One bracket carries the whole head of a small robot, under 0.45 kg, on the output of its nodding drive. The output face stands 21 mm to the side of the head's middle plane and has an 8 mm pilot bore, six M2 threads on a 14.5 mm circle and one 2 mm dowel at the top of that circle. The head rests on a flat plate whose underside is 41 mm above the nodding axis; two M3 screws come down through it, 20 mm from the middle plane and 6 mm ahead of and behind the axis. The drive's body is 35 mm square, stays still while the bracket turns, and its corners reach 23 mm from the axis. Peak torque is 2 Nm, and 150 brackets are needed a year.

The bracket is an upright plate, 4 mm thick and 23 mm wide, with a foot at the top. The plate alone could not take the head's screws, since an M3 in 4 mm leaves only 0.5 mm of wall. The foot therefore reaches 6 mm inward over the drive and is 10 mm deep in all, with the threads in its middle.

The foot is 8 mm high, so its underside is 33 mm above the axis and clears the drive's corners by about 10 mm at any angle.

At 2 Nm the plate sees about 6 MPa in bending. It is milled from 7075 in one piece, which keeps the foot square to the output without a joint. A 7.98 mm pilot centres it; the dowel sets the angle.

The model, in CadQuery:

```python
"""Head cheek."""

import cadquery as cq

PILOT_DEPTH = 2.5
LEAD_IN = 0.3
PILOT_PLAY = 0.02
DOWEL_PLAY = 0.1

# Neck module
FACE = 21  # centre to output face
SCREW = 2  # in flanks and output
FLANGE = 20
BOLT_CIRCLE = 14.5
PILOT = 8
DOWEL = 2
CHEEK = 3 + 1
OUTSIDE = FACE + CHEEK

HEAD_FOOT = 10
CAMERA_SHELF = 41
SHELF_SCREW, SHELF_LENGTH, SHELF_GRIP = 3, 8, 3

CLEARANCE = {2: 2.4, 2.5: 2.9, 3: 3.4, 4: 4.5}
PITCH = {2: 0.4, 2.5: 0.45, 3: 0.5, 4: 0.7}
TAP_RUN_OUT = 1.6  # pitches of drilled hole under a blind thread


def make_head_cheek():
    """Its foot reaches in over the drive and carries the head's flat plate.
    The origin lies on the nodding axis in the head's middle plane; x points up, y ahead and z along the axis toward the output."""
    r = FLANGE / 2 + 1.5
    lug = (
        cq.Workplane("XY", origin=(0, 0, FACE))
        .moveTo(0, r)
        .lineTo(CAMERA_SHELF, r)
        .lineTo(CAMERA_SHELF, -r)
        .lineTo(0, -r)
        .threePointArc((-r, 0), (0, r))
        .close()
        .extrude(CHEEK)
    )
    foot = (
        cq.Workplane("XY", origin=(CAMERA_SHELF - 4, 0, OUTSIDE - HEAD_FOOT))
        .rect(8, 2 * r)
        .extrude(HEAD_FOOT - CHEEK)
    )
    pilot = (
        cq.Workplane("XY", origin=(0, 0, FACE))
        .circle((PILOT - PILOT_PLAY) / 2)
        .extrude(-(PILOT_DEPTH - 0.5))
        .faces("<Z")
        .chamfer(LEAD_IN)
    )
    part = lug.union(foot).union(pilot)

    # Screw and dowel holes; the pilot centres the piece, and the dowel only clocks it
    output = cq.Workplane("XY", origin=(0, 0, OUTSIDE))
    part = (
        part.copyWorkplane(output)
        .polarArray(BOLT_CIRCLE / 2, 30, 360, 6)
        .cskHole(CLEARANCE[SCREW], 2.24 * SCREW, 90)
    )
    part = (
        part.copyWorkplane(output)
        .pushPoints([(BOLT_CIRCLE / 2, 0)])
        .hole(DOWEL + DOWEL_PLAY)
    )

    # Blind threads for the camera shelf
    pitch = PITCH[SHELF_SCREW]
    depth = round(SHELF_LENGTH - SHELF_GRIP + TAP_RUN_OUT * pitch, 1)
    shelf = cq.Workplane("YZ", origin=(CAMERA_SHELF, 0, OUTSIDE - HEAD_FOOT / 2))
    return (
        part.copyWorkplane(shelf)
        .pushPoints([(6, 0), (-6, 0)])
        .cboreHole(SHELF_SCREW - pitch, SHELF_SCREW, depth, depth + TAP_RUN_OUT * pitch)
    )


result = make_head_cheek()
```
